This arm joins the shoulder and elbow of a bench robot, 425 mm apart. Origin: shoulder axis at bench level; mm.

- Shoulder reducer, Ø110: seat facing down at z 243, twelve M4 on Ø102. The base ends at z 172.5; a fixed flange on it, Ø114, reaches up to z 195 inside the arm. Its neck, Ø90, goes on to z 210, as does a stop sector at the rear, out to Ø114.
- Elbow reducer, Ø90: seat facing up at z 200, twelve M3 on Ø84, needs grease filling. The outer arm sweeps above z 240.5 near the elbow, and above 245 out to 170 mm from it.
- Shoulder stop bar, 20 square, x 47 to 150, top z 216, M4 at x 94 and 142; fitted from below; blow 21 kN.
- Elbow stop pads, 24 across, 48 mm from the elbow axis, z 224 to 237, must be met 146° either way; blow 16 kN.
- Gauge block: upright face x −62.5, M3 at y ±10.5, z 181.5. Gauge pin Ø5 at x 347.5, z 236.
- Torque 127 N m at the shoulder, 56 N m at the elbow; 6 kg at 275 mm beyond the elbow also twists it.
- 1,200 a year.

Low weight and two true seats decide this part. At 1,200 a year a die pays, so it is gravity die cast in A356, hardened to T6, machined at the seats and painted.

The shoulder end is 87.5 mm deep and encloses its reducer, with a skirt 1 mm above the base. Beyond a curved step the link is only 42.5 mm deep, with its top at z 229.5, so the outer arm passes over it. The elbow end is a cup open upward. The elbow's stop sector is cast into its wall, and two M6 holes in its floor take grease.

With the elbow bent, the load twists the link. The hollow between the joints opens downward for the die, with a 7 mm roof, side walls of about 9 mm and diagonal ribs in a zigzag, 5 mm thick at the mouth, and a screwed sheet closes it. Two bosses on the first ribs are notched for the stop bar, so its blow goes into the casting and not its screws. A small post carries the gauge pin.

CAD program (FreeCAD, mm):

```python
"""Inner link."""

import math

import FreeCAD as App
import Part
from FreeCAD import Vector


def slope(degrees):
    return math.tan(math.radians(degrees))


def polar(r, degrees, x=0, y=0):
    return x + r * math.cos(math.radians(degrees)), y + r * math.sin(math.radians(degrees))


def bolt_circle(d, count, start=0, x=0):
    return [polar(d / 2, start + 360 * k / count, x) for k in range(count)]


def both_sides(*points):
    return [(x, side * y) for x, y in points for side in ((1, -1) if y else (1,))]


def level(z, points):
    return [(x, y, z) for x, y in points]


def upright(x, points):
    return [(x, y, z) for y, z in points]


class Holes:
    """Like holes: their mouths, the way out of the metal, diameter and depth. Kinds: tap, ream, flat (a counterbore)."""

    def __init__(self, at, out, d, depth, kind, through=False):
        self.at = at
        self.out = out
        self.d = d
        self.depth = depth
        self.kind = kind
        self.through = through


class Reducer:
    """Catalogue sizes of a hat-type strain wave unit; heights count from the circular spline's face."""

    def __init__(self, outer_d, height, outer_circle):
        self.outer_d = outer_d
        self.height = height
        self.outer_circle = outer_circle


UP = Vector(0, 0, 1)
DOWN = Vector(0, 0, -1)
AFT = Vector(-1, 0, 0)
PITCH = {2.5: 0.45, 3: 0.5, 4: 0.7, 5: 0.8, 6: 1, 8: 1.25}
LEAD_IN = 0.5
STOCK = 1.5
CAST_DRAFT = 2
CAST_FILLET = 2
LINK = 425
A2_RANGE = 145
OVERRUN = 1
FINGER_W = 20
FINGER_PLAY = 0.5
STOP_PAD = (9, 2, 13)
STOP_HALF = FINGER_W / 2 + STOP_PAD[1]
A2_STOP_ANGLE = 180 - A2_RANGE - OVERRUN  # the finger's angle to the sector's middle when they meet
SIZE_25 = Reducer(110, 36, 102)
SIZE_20 = Reducer(90, 31, 84)
RING_SCREWS = (12, 15)
MASTER_X = -76.5
PIN_D = 5
PIN_L = 6
A1_FACE = 207
A1_SEAT = A1_FACE + SIZE_25.height
A1_RING = bolt_circle(SIZE_25.outer_circle, *RING_SCREWS)
TRACK_FLOOR = 195
LINK_SKIRT, LINK_UNDER, LINK_PARTING, LINK_THIN, LINK_TOP, ELBOW_TOP = 173.5, 187, 208, 229.5, 261, 239.5
SHOULDER_R, ELBOW_R, LINK_EDGE_R, LINK_CHIN_R = 65, 62.5, 11, 22
LINK_STEP, LINK_STEP_R = (89, 187), 130
LINK_WALL, RIB_T, RIB_CORNER_R, COVER_T = 7, 5, 4, 3
SHOULDER_ROOM_R, ELBOW_ROOM_R, LINK_PILOT_H = 59.4, 56.5, 5
RIB_NODES = [(70 + 48 * k, 56 * (-1) ** k) for k in range(7)]
GATE_BOSS, GATE_BOSS_D = ((RIB_NODES[3][0] + RIB_NODES[4][0]) / 2, 0), 18
LINK_COVER_SEAT = LINK_UNDER + COVER_T + 0.5
A1_FINGER_TOP = TRACK_FLOOR + 1 + FINGER_W
FINGER_NOTCH_X = (72, 162)
FINGER_WINDOW = (49.5, 50, 23)
FINGER_BOSSES = [((RIB_NODES[k][0] + RIB_NODES[k + 1][0]) / 2, width, half) for k, (width, half) in enumerate(((16, 20), (12, 16)))]
LINK_FINGER_TAPS = Holes([(x, 0, A1_FINGER_TOP) for x, _, _ in FINGER_BOSSES], DOWN, 4, 11.5, "tap")
LINK_COVER_TAPS = Holes(level(LINK_COVER_SEAT, [(x, math.copysign(50, y)) for x, y in RIB_NODES]), DOWN, 3, 7, "tap")
A2_FACE = 231
A2_SEAT = A2_FACE - SIZE_20.height
LINK_A1_TAPS = Holes(level(A1_SEAT, A1_RING), DOWN, 4, 10, "tap")
LINK_A2_TAPS = Holes(level(A2_SEAT, bolt_circle(SIZE_20.outer_circle, RING_SCREWS[0], 0, LINK)), UP, 3, 7, "tap")
LINK_DATUMS = Holes(level(LINK_UNDER, both_sides((LINK, 33))), DOWN, 12, 1, "flat")  # with the skirt, they carry the link while its elbow is machined
GREASE_TAPS = Holes(level(LINK_UNDER, both_sides((LINK, 20))), DOWN, 6, LINK_WALL, "tap", True)  # fill and drain
STOP_RIB_R, STOP_RIB_DRAFT, STOP_RIB_RELIEF_R = 48, 1.5, 7.5
LINK_POST_TOP, LINK_POST_R = 236, 8.5
LUG_BACK_H = 15.5
LUG_HOLE_X = 14
LUG_SCREWS = [(10.5, 6), (-10.5, 6)]
A1_LUG, A2_LUG = (MASTER_X + LUG_HOLE_X, 175.5), (-63.5, 244)
LINK_FLAT_TOP = A1_LUG[1] + LUG_BACK_H + 1
LINK_LUG_TAPS = Holes(upright(A1_LUG[0], [(y, A1_LUG[1] + z) for y, z in LUG_SCREWS]), AFT, 3, 6, "tap", True)
LINK_PIN_HOLE = Holes([(LINK + A2_LUG[0] - LUG_HOLE_X, 0, LINK_POST_TOP)], UP, PIN_D, PIN_L + 1, "ream")


def turn(*points, x=0):
    """A solid turned about an upright axis, from (radius, height) points."""
    corners = [Vector(x + r, 0, z) for r, z in points]
    section = Part.Face(Part.makePolygon(corners + corners[:1]))
    return section.revolve(Vector(x, 0, 0), UP, 360)


def cone(x, r0, z0, r1, z1):
    """An upright boss or cored hole, of radius r0 at z0 and r1 at z1."""
    return turn((0, z0), (r0, z0), (r1, z1), (0, z1), x=x)


def boss(x, r, z_free, z_root):
    """A cast boss or cored hole of radius r at its free end, with draft."""
    return cone(x, r, z_free, r + abs(z_free - z_root) * slope(CAST_DRAFT), z_root)


def drill(*sets):
    """The tools for sets of holes. A blind thread has its tap drill three pitches deeper."""
    tools = []
    for holes in sets:
        r, depth = holes.d / 2, holes.depth
        above = 1 if holes.through else 0
        profile = [(0, above), (r, above), (r, -depth - above), (0, -depth - above)]
        if holes.kind == "tap" and not holes.through:
            core, end = r - PITCH[holes.d] / 2, depth + 3 * PITCH[holes.d]
            profile[3:] = [(core, -depth), (core, -end), (0, -end - core * slope(20))]
        elif holes.kind == "ream" and not holes.through:
            profile[3:] = [(r - 0.1, -depth), (r - 0.1, -depth - 1), (0, -depth - 1 - r * slope(20))]
        tool = turn(*profile)
        for p in holes.at:
            place = App.Placement(Vector(*p), App.Rotation(UP, holes.out))
            tools.append(tool.transformed(place.toMatrix()))
    return tools


def beyond(z, way, x=0, size=(1200, 400)):
    """The block that faces the piece off at this height."""
    return Part.makeBox(size[0], size[1], 20, Vector(x - size[0] / 2, -size[1] / 2, z + way * 10 - 10))


def pilot(d, z_mouth, z_floor, x=0, lead_in=LEAD_IN):
    """A bored seat with its lead-in."""
    way = math.copysign(1, z_floor - z_mouth)
    return turn((0, z_mouth), (d / 2 + lead_in, z_mouth), (d / 2, z_mouth + way * lead_in), (d / 2, z_floor), (0, z_floor), x=x)


def bowed(sagitta, start, end, *others):
    """An upright face from (x, z) points; its first side is an arc that bows to the left by the sagitta."""
    dx, dz = end[0] - start[0], end[1] - start[1]
    bow = sagitta / math.hypot(dx, dz)
    middle = Vector((start[0] + end[0]) / 2 - bow * dz, 0, (start[1] + end[1]) / 2 + bow * dx)
    arc = Part.Arc(Vector(start[0], 0, start[1]), middle, Vector(end[0], 0, end[1])).toShape()
    rest = Part.makePolygon([Vector(x, 0, z) for x, z in (end, *others, start)])
    return Part.Face(Part.Wire([arc] + rest.Edges))


def blend(r, size, z, x):
    """A hollow blend round a boss of radius r, where it leaves the face at z."""
    profile = bowed(size / 4, (x + r + size, z - 0.3), (x + r, z + size), (x, z + size), (x, z - 1), (x + r + size, z - 1))
    return profile.revolve(Vector(x, 0, 0), UP, 360)


def egg(z, x0, r0, x1, r1, ends=(True, True)):
    """Two circles on the x axis, joined by tangent lines. An end that is not round is cut straight between the tangent points."""
    a = math.degrees(math.acos((r0 - r1) / (x1 - x0)))
    p, q = polar(r0, a, x0), polar(r1, a, x1)

    def at(point, side=1):
        return Vector(point[0], side * point[1], z)

    def end(start, tip, stop, is_round):
        return Part.Arc(start, Vector(tip, 0, z), stop).toShape() if is_round else Part.makeLine(start, stop)

    return Part.Wire([end(at(p), x0 - r0, at(p, -1), ends[0]), Part.makeLine(at(p, -1), at(q, -1)),
                      end(at(q, -1), x1 + r1, at(q), ends[1]), Part.makeLine(at(q), at(p))])


def slot(a, b, width):
    a, b, r = Vector(a[0], a[1], 0), Vector(b[0], b[1], 0), width / 2
    along = (b - a).normalize() * r
    across = Vector(-along.y, along.x, 0)
    return Part.Face(Part.Wire([
        Part.Arc(a + across, a - along, a - across).toShape(),
        Part.makeLine(a - across, b - across),
        Part.Arc(b - across, b + along, b + across).toShape(),
        Part.makeLine(b + across, a + across),
    ]))


def disc(x, y, r):
    """A level disc, with its seam towards +y, clear of the pockets' walls."""
    centre = Vector(x, y, 0)
    return Part.Face(Part.Wire(Part.makeCircle(r, centre))).rotated(centre, UP, 90)


def sector(r, angle, back, bore):
    """A slice of a ring about +x; its flanks lie so far inside the radii at this angle to each side."""
    outer, inner = (angle - math.degrees(math.asin(back / radius)) for radius in (r, bore))

    def at(radius, degrees):
        return Vector(*polar(radius, degrees), 0)

    return Part.Face(Part.Wire([
        Part.Arc(at(r, -outer), at(r, 0), at(r, outer)).toShape(),
        Part.makeLine(at(r, outer), at(bore, inner)),
        Part.Arc(at(bore, inner), at(bore, 0), at(bore, -inner)).toShape(),
        Part.makeLine(at(bore, -inner), at(r, -outer)),
    ]))


def drafted(core, r, z0, z1, draft):
    """A prism with round corners: the core profile grown by r at z0, with draft towards z1."""
    r1 = r - abs(z1 - z0) * slope(draft)
    wires = [core.makeOffset2D(grow).Wires[0].translated(Vector(0, 0, z)) for grow, z in ((r, z0), (r1, z1))]
    return Part.makeLoft(wires, True, True)


def plan_of(holes):
    return [p[:2] for p in holes.at]


def link_plan(z, inset=0, ends=(True, True)):
    return egg(z, 0, SHOULDER_R - inset, LINK, ELBOW_R - inset, ends)


def above_link(drop=0):
    """All that lies over the link's stepped back."""
    top, thin = LINK_TOP - drop, LINK_THIN - drop
    y, r = -80, LINK_STEP_R
    a, b = Vector(LINK_STEP[0] - drop / 6, y, top), Vector(LINK_STEP[1] - drop / 6, y, thin)
    half = math.atan2(top - thin, b.x - a.x) / 2
    ahead = Vector(r * math.tan(half), 0, 0)
    down = (b - a).normalize() * ahead.x
    bow = Vector(r * math.sin(half), 0, r * math.cos(half))
    a0, a1, b0, b1 = a - ahead, a + down, b - down, b + ahead
    start = Vector(-80, y, top)
    rest = Part.makePolygon([b1, Vector(LINK + 80, y, thin), Vector(LINK + 80, y, 300), Vector(-80, y, 300), start])
    side = Part.Wire([
        Part.makeLine(start, a0),
        Part.Arc(a0, a0 - Vector(0, 0, r) + bow, a1).toShape(),
        Part.makeLine(a1, b0),
        Part.Arc(b0, b1 + Vector(0, 0, r) - bow, b1).toShape(),
    ] + rest.Edges)
    return Part.Face(side).extrude(Vector(0, 160, 0))


def link_waist(inset, shoulder_r, elbow_r):
    """The underside between the two joints."""
    return Part.Face(link_plan(0, inset)).cut([disc(0, 0, shoulder_r), disc(LINK, 0, elbow_r)]).Faces[0]


def link_outside():
    lean = slope(CAST_DRAFT)
    top, skirt, chin_x = ELBOW_TOP + STOCK, LINK_SKIRT - STOCK, LINK - 45
    chin_r = LINK + ELBOW_R - chin_x

    # the elbow's drum makes the round end of the upper half, the shoulder's skirt that of the lower half
    ends = (True, False)
    upper = Part.makeLoft([link_plan(LINK_PARTING, 0, ends), link_plan(LINK_TOP + 2, (LINK_TOP + 2 - LINK_PARTING) * lean, ends)], True, True)
    upper = upper.cut(above_link()).Solids[0]
    back = [e for e in upper.Edges if e.BoundBox.ZMin > LINK_PARTING + 5]
    upper = upper.makeFillet(LINK_EDGE_R, [e for e in back if abs(e.CenterOfMass.y) > 40 or e.CenterOfMass.x < -30])
    elbow = cone(LINK, ELBOW_R, LINK_PARTING, ELBOW_R - (top - LINK_PARTING) * lean, top)
    hollow = blend(45, 9, LINK_THIN, LINK - 16)
    post = boss(LINK_PIN_HOLE.at[0][0], LINK_POST_R, LINK_POST_TOP + STOCK, LINK_THIN - 2)

    ends = (False, True)
    lower = Part.makeLoft([link_plan(LINK_PARTING, 0, ends), link_plan(LINK_UNDER, (LINK_PARTING - LINK_UNDER) * lean, ends)], True, True)
    chin = bowed(-5.2, (chin_x + chin_r - LINK_CHIN_R, LINK_UNDER - 0.3), (chin_x + chin_r + 0.2, LINK_PARTING - 1),
                 (LINK + 90, LINK_PARTING - 1), (LINK + 90, LINK_UNDER - 0.3))
    lower = lower.cut(chin.revolve(Vector(chin_x, 0, 0), UP, 140).rotated(Vector(chin_x, 0, 0), UP, -70))
    shoulder = cone(0, SHOULDER_R, LINK_PARTING, SHOULDER_R - (LINK_PARTING - skirt) * lean, skirt)
    return upper.fuse([elbow, hollow, post, lower, shoulder]).removeSplitter()


def rib_pockets():
    """The triangles between the zigzag ribs, smaller all round by their corner radius."""
    r = RIB_CORNER_R
    pockets = link_waist(LINK_WALL + 2 + r, SHOULDER_R + 2.5 + r, ELBOW_R - 0.5 + r)
    metal = [slot(a, b, RIB_T + 2 * r) for a, b in zip(RIB_NODES, RIB_NODES[1:])]
    metal += [slot((x, y), (x, 1.3 * y), 9 + 2 * r) for x, y in plan_of(LINK_COVER_TAPS)]
    metal += [slot((x, -half), (x, half), width + 2 * r) for x, width, half in FINGER_BOSSES]
    metal.append(disc(*GATE_BOSS, GATE_BOSS_D / 2 + r))
    return [face for face in pockets.cut(metal).Faces if face.Area > 600]


def rib_core(pocket):
    z = LINK_COVER_SEAT - 1
    core = drafted(pocket, RIB_CORNER_R, z, z + LINK_TOP - LINK_COVER_SEAT, 0.75 * CAST_DRAFT)
    core = core.cut(above_link(LINK_WALL)).Solids[0]
    # the roof's faces share their inner edges; its rim belongs to one of them only
    roof = [e for face in core.Faces if face.BoundBox.ZMin > LINK_PARTING for e in face.Edges]
    return core.makeFillet(CAST_FILLET, [e for e in roof if sum(e.isSame(other) for other in roof) == 1])


def link_rooms():
    """The hollows that open downward, and the elbow's cup."""
    seat, pilot_r = A1_SEAT - STOCK, SIZE_25.outer_d / 2 - STOCK
    below = [rib_core(pocket) for pocket in rib_pockets()]
    cover = link_waist(LINK_WALL + 5, SHOULDER_R + 2 + 5, ELBOW_R - 1 + 5)
    below.append(drafted(cover, 6, LINK_COVER_SEAT, LINK_UNDER - 1, -2 * CAST_DRAFT))
    below.append(turn((0, LINK_SKIRT - 3), (SHOULDER_ROOM_R, LINK_SKIRT - 3), (SHOULDER_ROOM_R - 1.3, A1_SEAT - LINK_PILOT_H), (pilot_r, A1_SEAT - LINK_PILOT_H), (pilot_r - 0.2, seat),
                      (42, seat), (41, LINK_TOP - LINK_WALL - 3), (38, LINK_TOP - LINK_WALL), (0, LINK_TOP - LINK_WALL)))

    seat, pilot_r = A2_SEAT + STOCK, SIZE_20.outer_d / 2 - STOCK
    above = turn((0, ELBOW_TOP + 3), (ELBOW_ROOM_R + 0.1, ELBOW_TOP + 3), (ELBOW_ROOM_R - 1.1, A2_SEAT + LINK_PILOT_H + 3), (ELBOW_ROOM_R - 4, A2_SEAT + LINK_PILOT_H), (pilot_r, A2_SEAT + LINK_PILOT_H),
                 (pilot_r - 0.2, seat), (34, seat), (30, LINK_UNDER + LINK_WALL), (0, LINK_UNDER + LINK_WALL), x=LINK)
    rib = sector(ELBOW_R - 1, A2_STOP_ANGLE, STOP_HALF + 0.4 + 1, STOP_RIB_R + 1)
    rib = drafted(rib, 1, ELBOW_TOP + 4, A2_SEAT + LINK_PILOT_H - 1, -STOP_RIB_DRAFT)
    above = above.cut(rib.rotated(Vector(0, 0, 0), UP, 180).translated(Vector(LINK, 0, 0)))
    relief = boss(LINK - SIZE_20.outer_circle / 2, STOP_RIB_RELIEF_R, A2_SEAT + LINK_PILOT_H, ELBOW_TOP + 3)  # room for the drill's chuck beside the rib
    return below + [above.fuse(relief).removeSplitter()]


def finger_notch():
    x0, x1 = FINGER_NOTCH_X
    width = FINGER_W + FINGER_PLAY
    notch = Part.makeBox(x1 - x0, width, A1_FINGER_TOP - LINK_UNDER, Vector(x0, -width / 2, LINK_UNDER))
    return notch.makeFillet(8.5, [e for e in notch.Edges if e.BoundBox.ZLength > 1])


window_x, window_d, window_h = FINGER_WINDOW
link = link_outside().cut(link_rooms())
link = link.cut([
    beyond(LINK_SKIRT, -1),
    pilot(SIZE_25.outer_d, A1_SEAT - LINK_PILOT_H, A1_SEAT),
    finger_notch(),
    Part.makeCylinder(window_d / 2, window_h, Vector(window_x, 0, A1_FINGER_TOP + 1 - window_h)),
    Part.makeBox(10, 60, 30, Vector(A1_LUG[0] - 10, -30, LINK_FLAT_TOP - 30)),
    beyond(ELBOW_TOP, 1, LINK, (150, 150)),
    Part.makeCylinder(10, ELBOW_TOP + 2 - LINK_POST_TOP, Vector(*LINK_PIN_HOLE.at[0])),
    pilot(SIZE_20.outer_d, A2_SEAT + LINK_PILOT_H, A2_SEAT, LINK),
])
link = link.cut(drill(LINK_A1_TAPS, LINK_A2_TAPS, LINK_FINGER_TAPS, LINK_COVER_TAPS, LINK_PIN_HOLE, LINK_LUG_TAPS, LINK_DATUMS, GREASE_TAPS))

result = link
Part.show(result)
```
